Two equal bars feed the motor controllers of a mobile robot from its 50 V battery, one for each pole.

- Each bar joins four terminals in a row, 28 mm apart. They are flat posts, 10 mm across, with M4 threads.
- The supply cable's lug is held by an M5 screw and nut, 20 mm beyond the last terminal, where there is room underneath for the nut.
- Current: 20 A for each controller, 80 A in all, behind an 80 A fuse.
- The two rows are 28 mm apart. An insulating cover, 124 mm long inside, goes over both and has a wall between them.
- The joints must keep a low resistance for years in a dusty hall.
- 3,000 a year.

All the terminals are level and in line, so a flat strip does the job. I cut it by laser from 2 mm copper sheet, with no bend, and tin it so that the screwed joints don't oxidise.

The strip is 14 mm wide. Only the stretch between the cable and the nearest controller carries all 80 A: its 28 mm² see 2.9 A/mm², and 4.2 beside an M4 hole. Even with 80 A over the whole length the bar would lose only about 0.5 W. Between the two bars 14 mm of air remain, with room for the cover's wall.

Four 4.5 mm holes follow the 28 mm pitch, and a 5.5 mm hole takes the cable's screw. The bar ends 7 mm beyond its outer holes. That makes it 118 mm long, with 3 mm to spare at each end of the cover. Corners of 2 mm radius leave no sharp points.

CAD program (build123d, mm):

```python
"""Busbar."""

from build123d import *

FRAME_EDGE = 66
EDGE_RIB_Y = FRAME_EDGE + 4
MID_RIB_Y = -196
DRIVE_X = 217
DRIVE_PITCH = 28
BUS = (118, 14, 2)
CLEAR = {3: 3.4, 4: 4.5, 5: 5.5, 6: 6.6, 8: 9, 10: 11}
DRIVE_PLACES = [(DRIVE_X + k * DRIVE_PITCH, (MID_RIB_Y - EDGE_RIB_Y) / 2) for k in range(4)]
FEED_AT = BUS[0] - BUS[1]
BUS_HOLES = [*[(k * DRIVE_PITCH, 0, CLEAR[4]) for k in range(len(DRIVE_PLACES))], (FEED_AT, 0, CLEAR[5])]  # x, y, diameter

with BuildPart() as part:
    with BuildSketch():
        with Locations((FEED_AT / 2, 0)):
            RectangleRounded(*BUS[:2], 2)
        for x, y, d in BUS_HOLES:
            with Locations((x, y)):
                Circle(d / 2, mode=Mode.SUBTRACT)
    extrude(amount=BUS[2])

result = part.part
```
